A plastic fan will be moulded round this bush, which joins it to a motor shaft. The shaft is 6.98 mm across with two flats, 5.48 mm apart. The flats start at a 10 mm shoulder and run 13.5 mm from it; an M5 thread follows. An M5 lock nut on a 10 mm washer clamps the bush against the shoulder.

The motor gives 0.3 Nm at 24,000 rpm, but tightening the nut puts up to 1.6 Nm through the flats. The clamp must not slacken over the years, and the fan must neither turn on the bush nor slide along it; its thrust is about 15 N. The fan has to run true. 100,000 a year.

The nut, not the motor, sets the load. At 1.6 Nm an M5 nut pulls with roughly 1.6/(0.2 x 0.005) = 1,600 N. Plastic would creep under that, so the bush is free-cutting brass, C360.

It is 14 mm long, half a millimetre more than the flats. The washer therefore lands on the bush and never on the end of the flats. The outside is 10 mm, the same as shoulder and washer, which leaves 1.5 mm of wall at the thinnest place round the bore, and 1 mm under the groove.

The bore, 7 mm across and 5.5 mm between its flats, slides onto the shaft with 0.02 mm of play. Half of each flat carries the torque: 1.6 Nm over 13.5 mm of length gives about 25 MPa, which brass bears easily.

A groove 2 mm wide and 9 mm across lets the plastic lock endways. The section left there is 30 mm², so the clamp stresses it to 54 MPa. The outside is knurled against turning. Turning, knurling and drilling in one chucking keeps hole and outside true. The drill is 5.5 mm, as a wider one would cut the flats away; a broach then follows the hole and opens its two round sides to 7 mm. Those sides centre the fan and are cut last, so the fan's mould must hold the bush by its finished bore, not by the knurl.

CAD program (FreeCAD, mm):

```python
"""Fan bush. Knurled (the knurl is not drawn), and moulded into the fan. It takes the shaft's flats and the nut's clamp."""

import FreeCAD as App
import Part
from FreeCAD import Vector

SHAFT = 7
SHAFT_FLATS = 5.5
NUT_SEAT = 12
COLLAR_X = 26
BUSH, BUSH_L, BUSH_GROOVE, BUSH_CHAMFER = 10, COLLAR_X - NUT_SEAT, (9, 2), 0.3

double_d = Part.makeCylinder(SHAFT / 2, BUSH_L).common(
    Part.makeBox(SHAFT_FLATS, SHAFT + 1, BUSH_L, Vector(-SHAFT_FLATS / 2, -(SHAFT + 1) / 2, 0))
)

groove_start = Vector(0, 0, (BUSH_L - BUSH_GROOVE[1]) / 2)
groove = Part.makeCylinder(BUSH, BUSH_GROOVE[1], groove_start).cut(
    Part.makeCylinder(BUSH_GROOVE[0] / 2, BUSH_GROOVE[1], groove_start)
)

bush = Part.makeCylinder(BUSH / 2, BUSH_L)
rims = [edge for edge in bush.Edges if isinstance(edge.Curve, Part.Circle)]
result = bush.makeChamfer(BUSH_CHAMFER, rims).cut(groove).cut(double_d)

Part.show(result)
```
